Grippers bolt to this last piece of a robot arm, which also houses a small circuit board. From the edge that meets the wrist, the tool face lies at 41 mm and follows ISO 9409-1-50-4-M6. On the wrist side a Ø79.94 flange enters 7 mm. Behind it sits a Ø79.96 ring, 5.5 mm thick, held by twelve M3 screws on Ø70; the tips of ten more M3 screws stand 1.5 mm out of its back, on the same circle. The board is Ø58 x 1.6 mm with three M2.5 screws on Ø51. An M8 x 0.5 socket enters from the side, 17.5 mm from the wrist edge, opposite the wrist's Ø4 locating screw, which lies 3.75 mm from that edge. The wrist is Ø87. The load is 12 kg, with up to 70 N m in a hard move. Sealing is IP54, and 600 are made a year.

One piece has to join a standard tool face to a dry room for the board. It is turned from 6061-T6 bar, so the Ø80 seat, the Ø63 spigot and the Ø31.5 recess share one axis, and then anodised.

The room steps inward from the wrist side: Ø80 for flange and ring, Ø60 for the board, and a ledge at 26 mm that the board is screwed to. A Ø44 well gives 3 mm under its middle. The floor between well and tool recess is 4 mm thick.

The tool's M6 holes are drilled 9 mm deep and end 6 mm short of the ledge, so no water gets in along a thread. At 70 N m the worst one pulls with 70 / 0.05 = 1.4 kN.

Ten pockets, 2.5 mm deep, clear the screw tips behind the ring. The side wall is 13.5 mm thick at the socket, enough for its 6 mm thread and a sunk seat for its collar.

CAD program (build123d, mm):

```python
"""Tool flange. z = 0 is the edge that meets the wrist; the tool face lies at z = -41."""

from dataclasses import dataclass
from math import cos, radians, sin
from build123d import *

TOOL_REACH = 103.5  # from the J5 axis to the tool face
TIGHT = 0.01
CIRCLIP = {20: (19, 1.2), 25: (23.9, 1.2), 30: (28.6, 1.5)}  # DIN 471: diameter of the groove, thickness
LEAD_IN = 0.5
PITCH = {2.5: 0.45, 3: 0.5, 4: 0.7, 5: 0.8, 6: 1, 8: 1.25}
TAP_DRILL = {2.5: 2.05, 3: 2.5, 4: 3.3, 5: 4.2, 6: 5}
CLEARANCE = {2.5: 2.9, 3: 3.4, 4: 4.5, 5: 5.5, 6: 6.6}
WASHER = {3: (7, 0.5), 4: (9, 0.8), 6: (12, 1.6)}  # ISO 10644, captive on a hexagon screw: diameter, thickness
BAND_SQUEEZE = 0.15
RING_PLAY, LIP_LAP = 0.4, 1  # the sliding ring's lip reaches under the band and onto the gear
COUPLING_ANGLES = sorted(side * (36 + 26 * k) % 360 for side in (1, -1) for k in range(5))
SHOULDER_D = 4
SHOULDER_L = 6
LOCATING_FLOAT = 0.4  # to each side along the axis, in the slot of the skirt
SPOT_D, SPOT_DEPTH = 6.5, 0.5
BEARING_W = 7
SHAFT_BEARING_W = 5
DIAPHRAGM_T, SPIGOT_W, SPIGOT_GAP = 0.6, 1.5, 0.5  # of the flexspline; the front flange's spigot is a narrow ring at its fixed edge
CAM_WEB = 3.5
REAR_SPIGOT = 3.5
REAR_BOSS = 1.5
FRICTION_T, FLAT_DEPTH = 1, 0.8  # friction washers, and the two flats of the rotor shaft that drive them
SHIM_T = 0.5
STAR_T = 2
STAR_DROP = 12
SLEEVE_D = 9
CARRIER_T = 6
BOARD_T = 1.6
BOARD_POST = 18
DISC_T = 1
DISC_GAP = 1.5
RING_HUB_L = 5
RING_L = 4
SENSOR_M = 2.5
SENSOR_W = 7
READER_REACH = 8.5
READER_GAP = 0.5


@dataclass(unsafe_hash=True)
class Size:
    """One size of joint module. Its axis is z, with the output toward -z; the side port points along +x from the origin."""

    name: str
    # skin
    barrel_d: float
    neck_d: float  # side port, nose and rings
    nose: float  # to the housing's output end
    out: float  # to the edge of the next link
    port: float  # to the edge of the side port
    top: float  # to the top of the cap
    rim: float  # to the middle of the slanted rim
    bead: tuple  # along the rim: how far it stands out, width
    blend: float  # between barrel and port
    arch: float  # to the crown of the arched step
    cap_round: float
    grooves: tuple  # in the cap: pitch, width, number to each side
    ring_w: float
    lip_t: float  # of that ring
    # coupling
    skirt: float
    coupling_circle: float
    coupling_screw: tuple
    eye_d: float
    pocket_rings: tuple  # inner and outer radius of each ring of pockets in the port
    # gear unit
    gear: int
    ratio: int
    torque: tuple  # N m that the gear bears as a mean, and as a repeated peak
    gear_d: float
    pilot: tuple  # round the circular spline: depth of the output flange's recess, height of its lip
    spline: tuple  # circular spline: diameter, width
    cross: tuple  # crossed roller bearing: bore, width
    flex: tuple  # flexspline: diameter, thickness of its rim
    gear_circle: float
    gear_screw: tuple
    gear_head: str  # low enough to leave the spanner its room
    output_circle: float
    output_screw: tuple
    o_ring: float
    # motor
    stator_d: float
    magnet: tuple  # bore, outside
    stack: float
    end_turns: float
    shaft_d: float
    shaft_bore: float
    bearing: str
    front_t: float
    rear_t: float
    tube: tuple  # output shaft: diameter, wall
    shaft_bearing: tuple  # name, outside diameter
    inner_seal_d: float
    # brake, encoders and board
    cavity_d: float
    star: tuple  # brake plate: height over the rear flange, diameter across its valleys
    disc_spring: tuple  # of the slip clutch: outside, bore, thickness, free height, number nested, deflection
    disc_d: float
    code_ring_d: float
    code_marks: tuple  # lines of the disc, poles of the ring: all sizes have the pitch that their read heads are made for
    skirt_d: float
    carrier_screw: int  # length
    post_circle: float
    post_angles: tuple
    post_m: float
    cap_post: float
    block_y: float  # of the heat block under the MOSFETs; the small drive needs none
    wire_d: float  # of the power wires at the port
    shaft_wire_d: float  # and in the output shaft
    grip_d: float  # neck of the board grommet
    terminal: tuple  # pitch, height of the wire over the board, distance from the board's notch, and of the other terminal from the axis
    motor_socket: tuple  # middle of its pins
    phase_pitch: float  # in that socket
    phase_way: tuple  # the phase wires rise at this x, to this height over the board
    hall_way: tuple  # angle at which the Hall cable rises, and the way that its socket faces

    def __post_init__(self):
        # levels along the axis, from the output to the cap
        self.z_face = -self.out - self.skirt
        self.z_spline = -self.out - self.pilot[0]
        self.z_inner = self.z_spline + self.spline[1]
        self.z_flex = self.z_inner + self.cross[1] + 1
        self.z_gear = self.z_flex + self.flex[1]
        self.z_shoulder = self.z_gear + self.front_t
        self.z_shaft = self.z_spline + 4 + CAM_WEB
        self.z_front_bearing = self.z_gear + 0.5
        self.z_stack = self.z_front_bearing + BEARING_W + 1.5 + self.end_turns
        self.z_step = self.z_stack + self.stack
        self.z_rear_bearing = self.z_step + self.end_turns + 1.5
        self.z_rear_seat = self.z_rear_bearing + REAR_SPIGOT
        self.z_rear = self.z_rear_seat + self.rear_t
        self.z_star = self.z_rear + REAR_BOSS + self.star[0]
        _, bore, t, free, nested, deflection = self.disc_spring
        self.z_brake = self.z_star - FRICTION_T - (free + (nested - 1) * t - deflection)
        self.z_flats = self.z_star - FRICTION_T - 0.5
        self.z_clip = self.z_star + STAR_T + FRICTION_T + SHIM_T
        self.z_carrier = self.z_star + STAR_DROP
        self.z_shaft_end = self.z_carrier - DISC_GAP - DISC_T
        self.z_deck = self.z_carrier + CARRIER_T
        self.z_shaft_bearing = self.z_deck - SHAFT_BEARING_W
        self.z_tube_end = self.z_deck + RING_HUB_L + RING_L + 1
        self.z_board = self.z_deck + BOARD_POST
        self.z_cap_boss = self.z_board + BOARD_T + self.cap_post
        # diameters and radii that follow from the others
        self.spanner_gap = self.z_inner + self.out  # holds the heads of the gear's screws over those of the coupling
        self.flex_rim_d, self.gear_spigot = self.spline[0] + 1, self.flex[1] - DIAPHRAGM_T - SPIGOT_GAP  # the front flange's spigot in the flexspline's rim
        self.bearing_d = self.shaft_d + 12
        self.relief = min(self.bearing_d + 7, self.flex[0] - 3), self.flex_rim_d - 2 * SPIGOT_W  # in the front flange, behind the diaphragm
        self.seal_d = self.shaft_d + 7
        self.brake_d = int(bore)
        self.flats = self.brake_d - 2 * FLAT_DEPTH
        self.clip_groove, self.clip_t = CIRCLIP[self.brake_d]
        self.cam_circle = (self.shaft_d + self.shaft_bore) / 2
        self.tube_d, self.tube_bore = self.tube[0] - TIGHT, self.tube[0] - 2 * self.tube[1]
        self.hub_d, self.hub_circle, self.hub_sleeve = self.tube[0] + 18, self.tube[0] + 10, self.tube[0] + 3
        self.step_d = self.stator_d - 4
        self.deck_d = self.cavity_d - 3  # rear flange, carrier and board
        self.chamber_d = self.disc_d + 2
        self.pin_r = self.chamber_d / 2 + 1.5 + SLEEVE_D / 2
        self.star_d = 2 * self.pin_r + 2
        self.guard_d = self.star_d + 2
        self.carrier_circle = self.skirt_d + 6
        self.head_r = (self.chamber_d - SENSOR_W) / 2 - 0.2
        self.reader_r = self.code_ring_d / 2 + READER_GAP + READER_REACH
        self.lead_r = self.stator_d / 2 - 4  # the motor's leads rise here, on the -y side
        self.wire_r = self.cavity_d / 2 - 2 - self.wire_d / 2  # the harness rises here, on the +x side
        self.notch_r = self.wire_r - self.wire_d - 1.5
        self.band_w = self.out - self.nose - self.ring_w
        self.band_free = round(self.band_w / (1 - BAND_SQUEEZE), 1)
        self.lip_d, self.lip_l = self.gear_d + RING_PLAY + 2 * self.lip_t, self.spanner_gap + LIP_LAP - self.ring_w
        self.sink = WASHER[self.coupling_screw[0]][1]  # of a flange's keyhole face: the washers end flush with the port's edge
        self.z_locating = -(self.skirt + self.sink) / 2  # from that edge
        self.coupling_grip = self.coupling_screw[1] - self.skirt
        self.phase_d = self.wire_d - 0.4
        self.rear_screw = (self.post_m, {3: 12, 4: 16}[self.post_m])


SMALL = Size(
    "Small", barrel_d=88.5, neck_d=87, nose=50, out=62.5, port=55, top=64, rim=40, bead=(1.8, 6), blend=6, arch=25,
    cap_round=5, grooves=(), ring_w=6, lip_t=1,
    skirt=7, coupling_circle=70, coupling_screw=(3, 14), eye_d=7.5, pocket_rings=((20, 30.5),),
    gear=17, ratio=101, torque=(51, 70), gear_d=80, pilot=(0, 1.5), spline=(60, 6.5), cross=(47, 17), flex=(43, 2),
    gear_circle=74, gear_screw=(3, 30), gear_head="ISO7380", output_circle=54, output_screw=(3, 16), o_ring=63,
    stator_d=60, magnet=(30, 38), stack=14, end_turns=5, shaft_d=25, shaft_bore=14, bearing="6805", front_t=4, rear_t=5,
    tube=(12, 1.5), shaft_bearing=("6801", 21), inner_seal_d=16,
    cavity_d=80, star=(3, 29), disc_spring=(34.6, 20.4, 0.4, 1.1, 2, 0.45), disc_d=36, code_ring_d=24, code_marks=(1200, 48),
    skirt_d=62, carrier_screw=25, post_circle=69, post_angles=(60, 180, 300), post_m=3, cap_post=8,
    block_y=None, wire_d=2, shaft_wire_d=2, grip_d=9, terminal=(5, 3.5, 11, 24),
    motor_socket=(4.5, -31.3), phase_pitch=3.96, phase_way=(-16, 4), hall_way=(333, 0))
TOOL_L = TOOL_REACH - SMALL.out
TOOL_BODY_L, TOOL_STEP_D, TOOL_SPIGOT_D, TOOL_SPIGOT_L = 26, 75, 63, 6.5
TOOL_RECESS_D, TOOL_RECESS_L, TOOL_CIRCLE, TOOL_M, TOOL_THREAD_L, TOOL_DOWEL, TOOL_DOWEL_L = 31.5, 8, 50, 6, 6, 6, 6
TOOL_RING_T = 5.5
TOOL_RELIEF = 2.5
TOOL_RING_ANGLES = sorted(side * (23 + 26 * k) % 360 for side in (1, -1) for k in range(6))  # between the coupling screws
TOOL_ROOM_D, TOOL_LEDGE, TOOL_WELL_D, TOOL_FLOOR = 60, 26, 44, 29
TOOL_BOARD_CIRCLE = 51
TOOL_BOARD_SCREWS = 3
SOCKET_Z = 17.5
SOCKET_M, SOCKET_PITCH, SOCKET_THREAD_L, SOCKET_COLLAR_D, SOCKET_SEAT = 8, 0.5, 6, 12, 42.5
DOWN = (Align.CENTER, Align.CENTER, Align.MAX)
FLIP = Rot(180, 0, 0)


def polar(r, angle):
    return r * cos(radians(angle)), r * sin(radians(angle))


def on_circle(d, angles, z=0):
    """Places on a bolt circle; angles is a list, or a number of even steps."""
    angles = [360 * k / angles for k in range(angles)] if isinstance(angles, int) else angles
    return [Pos(*polar(d / 2, a), z) for a in angles]


def half_section(*corners):
    """The sketch of a turned shape. A corner is (diameter, z), or (diameter, z, chamfer)."""
    spots = [Vector(c[0] / 2, c[1]) for c in corners]
    points = []
    for k, (corner, p) in enumerate(zip(corners, spots)):
        sides = (spots[k - 1], spots[(k + 1) % len(spots)])
        points += [p + (q - p).normalized() * corner[2] for q in sides] if len(corner) > 2 else [p]
    with BuildSketch(Plane.XZ) as sketch:
        with BuildLine():
            Polyline(*points, close=True)
        make_face()
    return sketch.sketch


def tap_depths(m, grip):
    """Depth of the thread and of the drilled hole, for a screw that goes in by grip."""
    return grip + 2 * PITCH[m], grip + 4 * PITCH[m]


def tapped(places, m, grip):
    """Cuts blind tapped holes, each along -z of its place."""
    thread, drilled = tap_depths(m, grip)
    with Locations(*places):
        Cylinder(m / 2, thread, align=DOWN, mode=Mode.SUBTRACT)
        Cylinder(TAP_DRILL[m] / 2, drilled, align=DOWN, mode=Mode.SUBTRACT)


def drilled(places, d, depth):
    """Cuts plain holes, each along -z of its place."""
    with Locations(*places):
        Cylinder(d / 2, depth, align=DOWN, mode=Mode.SUBTRACT)


def radial(r, z, angle=0):
    """A place on a round face, with its z pointing outward."""
    return Rot(0, 0, angle) * Pos(r, 0, z) * Rot(0, 90, 0)


def locating_place(j):
    return radial(j.neck_d / 2 - SPOT_DEPTH, j.z_locating)


def cut_locating_slot(j, at):
    """The locating screw sets only the angle: its slot lets the wrist's flange go down on the ring."""
    with BuildSketch(Plane(at * locating_place(j))) as slot:
        SlotCenterToCenter(2 * LOCATING_FLOAT, SHOULDER_D)
    extrude(slot.sketch, -SHOULDER_L, mode=Mode.SUBTRACT)
    drilled([at * locating_place(j) * Pos(0, 0, SPOT_D)], SPOT_D, SPOT_D)


def socket_place():
    return radial(SOCKET_SEAT, -SOCKET_Z, 180)


j, floor = SMALL, SMALL.skirt + TOOL_RING_T
with BuildPart() as part:
    revolve(half_section(
        (0, -TOOL_FLOOR), (TOOL_WELL_D, -TOOL_FLOOR), (TOOL_WELL_D, -TOOL_LEDGE), (TOOL_ROOM_D, -TOOL_LEDGE), (TOOL_ROOM_D, -floor, LEAD_IN),
        (j.gear_d, -floor), (j.gear_d, 0, LEAD_IN), (j.neck_d, 0, 0.3), (j.neck_d, -TOOL_BODY_L, LEAD_IN), (TOOL_STEP_D, -TOOL_BODY_L),
        (TOOL_STEP_D, TOOL_SPIGOT_L - TOOL_L, LEAD_IN), (TOOL_SPIGOT_D, TOOL_SPIGOT_L - TOOL_L), (TOOL_SPIGOT_D, -TOOL_L, 1),
        (TOOL_RECESS_D, -TOOL_L, 1), (TOOL_RECESS_D, TOOL_RECESS_L - TOOL_L), (0, TOOL_RECESS_L - TOOL_L)), Axis.Z)
    tapped([p * FLIP for p in on_circle(TOOL_CIRCLE, range(45, 360, 90), -TOOL_L)], TOOL_M, TOOL_THREAD_L - 1)
    drilled([p * FLIP for p in on_circle(TOOL_CIRCLE, [180], -TOOL_L)], TOOL_DOWEL, TOOL_DOWEL_L)
    tapped(on_circle(j.coupling_circle, TOOL_RING_ANGLES, -floor), 3, 10 - TOOL_RING_T)
    drilled(on_circle(j.coupling_circle, COUPLING_ANGLES, -floor), CLEARANCE[j.coupling_screw[0]], TOOL_RELIEF)
    tapped(on_circle(TOOL_BOARD_CIRCLE, TOOL_BOARD_SCREWS, -TOOL_LEDGE), SENSOR_M, 6 - BOARD_T)
    cut_locating_slot(j, Location())
    drilled([socket_place() * Pos(0, 0, 2)], SOCKET_COLLAR_D + 1, 2)
    drilled([socket_place()], SOCKET_M, SOCKET_THREAD_L + 2)
    drilled([socket_place()], SOCKET_M - SOCKET_PITCH, SOCKET_SEAT - TOOL_ROOM_D / 2 + 1)

result = part.part
```
